Sheet-metal guards project from the legs of a travelling gantry. This part is the root of one guard and bolts it to the leg.

Datum: the leg's end face is x = 0, with x toward the guard. y runs outward from the leg's middle, z from the guard's mid-height.

- Leg: M10 threads at y = −28, and 6.6 mm holes reached from inside the leg at y = 130, both at z = −275, 0 and 275. The leg's outer side is at y = 175.
- Guard: 800 mm high. Two frame tubes, 40 mm wide in y and 60 mm high, are welded on at y = 223 to 263, z = ±365. The outer skin's inner face is at y = 263.
- A removable side panel lies on y = 263 and takes M6 screws at x = −34, z = ±330.
- The heaviest guard weighs about 140 kg, with its centre 1.2 m from the leg.
- 160 a year

The guard hangs from this part as a cantilever: 140 × 9.81 × 1.2 = 1,650 N m. I fold an angle from 6 mm S235, 788 mm tall. The wide leg, 313 mm, lies on the gantry leg's end face. The 56 mm lip runs back beside it, stiffens the edge where the tubes pull, and holds the side panel's M6 threads.

The upper tube pulls with 1,650 / 0.73 = 2.3 kN at y = 243. If only the M10 row at y = −28 held the plate, the lever would be 271 mm. Spread over half the height, that gives about 260 MPa, above yield. M6 threads at y = 130 take screws from inside the leg and cut the lever to 113 mm. A 120 mm hole lies on that line too and leaves 274 mm of the half height, for about 160 MPa, against a yield of 235.

Two 120 mm holes take out 1.1 kg. The part is powder-coated with its guard.

The model, in FreeCAD:

```python
"""Guard bulkhead. Here x counts from the leg's middle, so the leg's end face is x = 390."""

import math

import FreeCAD as App
import Part
from FreeCAD import Vector

BACK, NEAR = Vector(-1, 0, 0), Vector(0, -1, 0)
CLEAR = {3: 3.4, 4: 4.5, 5: 5.5, 6: 6.6, 8: 9, 10: 11, 12: 13.5, 16: 17.5, 24: 25}  # clearance holes
SHEET = 2


def pm(a, middle=0):
    return middle - a, middle + a


def row(first, pitch, count):
    return [first + pitch * k for k in range(count)]


def grid(xs, ys, zs):
    return [(x, y, z) for x in xs for y in ys for z in zs]


LEG = (780, 350)
GUARD_H = 800
GUARD_OUT = 265
BULKHEAD_T = 6
BULKHEAD_IN = -50
BULKHEAD_LIP = 340
GUARD_BOLTS, PANEL_SCREWS = (-28, row(-275, 275, 3)), (356, pm(330))
GUARD_TIES = grid([0], [130], GUARD_BOLTS[1])  # a second row, screwed from inside the leg


def bend_radius(t):
    return t if t < 5 else 1.5 * t


def folded(start, corner, end, t, z):
    """The section of a folded sheet: its outer face runs up from start to the corner, then back to end."""
    (x, y0), (_, y), (x1, _) = start, corner, end
    r = bend_radius(t)
    middle = Vector(x - t - r, y - t - r, z)
    diagonal = Vector(math.sqrt(0.5), math.sqrt(0.5), 0)

    a, b = Vector(x, y0, z), Vector(x, middle.y, z)
    c, d = Vector(middle.x, y, z), Vector(x1, y, z)
    e, f = Vector(x1, y - t, z), Vector(middle.x, y - t, z)
    g, h = Vector(x - t, middle.y, z), Vector(x - t, y0, z)
    edges = [
        Part.LineSegment(a, b).toShape(),
        Part.Arc(b, middle + diagonal * (r + t), c).toShape(),
        Part.LineSegment(c, d).toShape(),
        Part.LineSegment(d, e).toShape(),
        Part.LineSegment(e, f).toShape(),
        Part.Arc(f, middle + diagonal * r, g).toShape(),
        Part.LineSegment(g, h).toShape(),
        Part.LineSegment(h, a).toShape(),
    ]
    return Part.Face(Part.Wire(edges))


def drill(shape, points, d, depth, way):
    return shape.cut([Part.makeCylinder(d / 2, depth, Vector(*p), way) for p in points])


def at(points, x=None, y=None, z=None):
    """The points, moved into a plane."""
    return [(p[0] if x is None else x, p[1] if y is None else y, p[2] if z is None else z) for p in points]


GUARD_ROOT = LEG[0] / 2 + BULKHEAD_T

x, y = GUARD_ROOT, GUARD_OUT - SHEET
bottom, top = pm(GUARD_H / 2 - 3 * SHEET)
section = folded((x, BULKHEAD_IN), (x, y), (BULKHEAD_LIP, y), BULKHEAD_T, bottom)
bulkhead = section.extrude(Vector(0, 0, top - bottom))
bulkhead = drill(bulkhead, grid([x], [GUARD_BOLTS[0]], GUARD_BOLTS[1]), CLEAR[10], BULKHEAD_T, BACK)
bulkhead = drill(bulkhead, grid([PANEL_SCREWS[0]], [y], PANEL_SCREWS[1]), 6, BULKHEAD_T, NEAR)
bulkhead = drill(bulkhead, at(GUARD_TIES, x=x), 6, BULKHEAD_T, BACK)
bulkhead = drill(bulkhead, grid([x], [130], pm(130)), 120, BULKHEAD_T, BACK)

result = bulkhead
Part.show(result)
```
